This lid closes a drone's slide-in battery for good. Users must not open it.

x from the centreline, y toward the tail, z up from the ground.
- **Tray:** ABS, flat rim at z = 26.2, walls 1.1 mm. Half width 16 from y = -27 to 51.6, narrowing to 9.4 at y = 62; corner radius 2.3.
- **Cell:** top at z = 25.4, half width 14, rear end at y = 44.8.
- **Circuit board:** stands across the tray at y = -21.7 to -20.7, half width 14.6, top at z = 25.4.
- **Guides above:** the lid slides under them at z = 27.4, forward of the grip.
- **Guides at the sides:** at half width 16.1, 0.1 mm clear of the tray and the lid.
- **Charging socket:** its window in the front wall, x 8.2 to 12.2, is open to the rim. Close it down to z = 24.2.
- **Latch:** a tongue in the tray's floor, top at z = 14.4, is pushed up by the thumb at y 53 to 60. Limit its rise at y = 53.7 to 2.6 mm.
- **Grip:** a finger presses on the lid above the thumb with 5 N, and pulls.

100,000 a year.

"For good" points to a weld, so the lid is injection moulded in ABS, which welds to an ABS tray without screws or glue.

The plate is 1.1 mm thick. Its top at z = 27.3 passes 0.1 mm under the guides, and its edges are bevelled to find the way in. A lip 0.7 mm deep and 0.75 mm thick sits 0.1 mm inside the tray's walls. It locates the lid for welding and ends 0.1 mm above the tops of the cell and the circuit board.

A plate that lay flat on the tray's flat rim would have no ridge to start an ultrasonic weld. The seam would melt unevenly and could be pulled open. The underside therefore has a triangular ridge all round, 0.25 mm high and 0.5 mm wide, centred 0.8 mm in from the edge, near the inner edge of the tray's wall and under the plate's flat top, where the welding horn presses. From there most of the ridge's section of 0.06 mm² melts into the gap beside the lip, which holds 0.07 mm², so the plate still comes down to the rim. Over the middle of the wall, half of it would run outward and could rub on the side guides. Slide the first welded packs into the drone to see that none sticks.

At the front a small tongue, 3.8 mm wide, reaches down 2.0 mm and fills the window above the charging socket. The tray can thus be loaded from above with the socket in place.

Behind the cell an 8 mm wide post hangs down to z = 17.0. It stops the latch after 2.6 mm, which limits how far a hard squeeze bends the tongue.

Three ribs, 0.4 mm high, cross the tail's top where the finger pulls.

The part in CadQuery (millimetres):

```python
"""Battery lid."""

import cadquery as cq

WALL = 1.2
CORE_DRAFT = 0.6
REAR_Y = 52.6
PACK_HALF, PACK_Y, PACK_Z = 16, (-27, 62), (13.3, 27.3)
PACK_WALL = 1.1
PACK_CORNER = 2.3
PACK_TAIL_HALF = 9.4  # its grip narrows behind the body
PACK_BOARD = (29.2, 11, 1.0)
USB_X, USB_WINDOW = 10.2, (4, 8.6)
LATCH_W = 14
LATCH_PAD_Y = (53.1, 59.7)
LATCH_STOP = 2.6
GRIP_RIBS, GRIP_PITCH, GRIP_RIB = 3, 2.1, (1, 0.4)  # width and height
RIDGE_IN, RIDGE_H = 0.8, 0.25  # the weld's ridge: its crest from the plate's edge, and its height; it is twice as wide


def both(half):
    """A closed outline from its left half."""
    return [*half, *((-x, y) for x, y in reversed(half))]


PACK_SEAM = PACK_Z[1] - PACK_WALL
PACK_FLOOR = PACK_Z[0] + PACK_WALL
PACK_BOARD_Z = PACK_FLOOR + PACK_BOARD[1] / 2


def pack_outline(depth=0):
    """The pack's rounded outline at the seam, moved inward by depth."""
    return (
        cq.Workplane("XY", origin=(0, 0, PACK_SEAM))
        .polyline(both([(PACK_HALF, PACK_Y[0]), (PACK_HALF, REAR_Y - 1), (PACK_TAIL_HALF, PACK_Y[1])]))
        .close()
        .offset2D(-PACK_CORNER)
        .offset2D(PACK_CORNER - depth, "arc")
    )


def grip_ribs(z, way, length):
    """Ribs across the pack's tail, standing up or down from a face at z."""
    width, height = GRIP_RIB
    return (
        cq.Workplane("XY", origin=(0, sum(LATCH_PAD_Y) / 2, z))
        .rarray(1, GRIP_PITCH, 1, GRIP_RIBS)
        .rect(length, width)
        .extrude(way * height, taper=15)
    )


def weld_ridge():
    """Stands on the tray's rim and melts first; its slopes leave a crest 0.02 wide."""
    outer = pack_outline(RIDGE_IN - RIDGE_H).extrude(-RIDGE_H, taper=44)
    inner = pack_outline(RIDGE_IN + RIDGE_H).extrude(-RIDGE_H, taper=-44)
    return outer.cut(inner)


width, height = USB_WINDOW

plate = pack_outline().extrude(PACK_WALL, taper=30)
lip = pack_outline(PACK_WALL + 0.1).extrude(-0.7).cut(pack_outline(PACK_WALL + 0.85).extrude(-0.7))

# closes the window over the socket
window_tab = (
    cq.Workplane("XY", origin=(USB_X, PACK_Y[0] + 0.1, PACK_SEAM))
    .rect(width - 0.2, PACK_WALL + 0.2, centered=(True, False))
    .extrude(PACK_BOARD_Z + height / 2 - PACK_SEAM)
)

# stops the latch short of the cell
latch_stop = (
    cq.Workplane("XY", origin=(0, LATCH_PAD_Y[0] + WALL / 2, PACK_SEAM))
    .rect(8, WALL)
    .extrude(PACK_FLOOR + LATCH_STOP - PACK_SEAM, taper=CORE_DRAFT)
)

result = (
    plate.union(weld_ridge())
    .union(lip)
    .union(window_tab)
    .union(latch_stop)
    .union(grip_ribs(PACK_Z[1], 1, LATCH_W + 2))
)
```
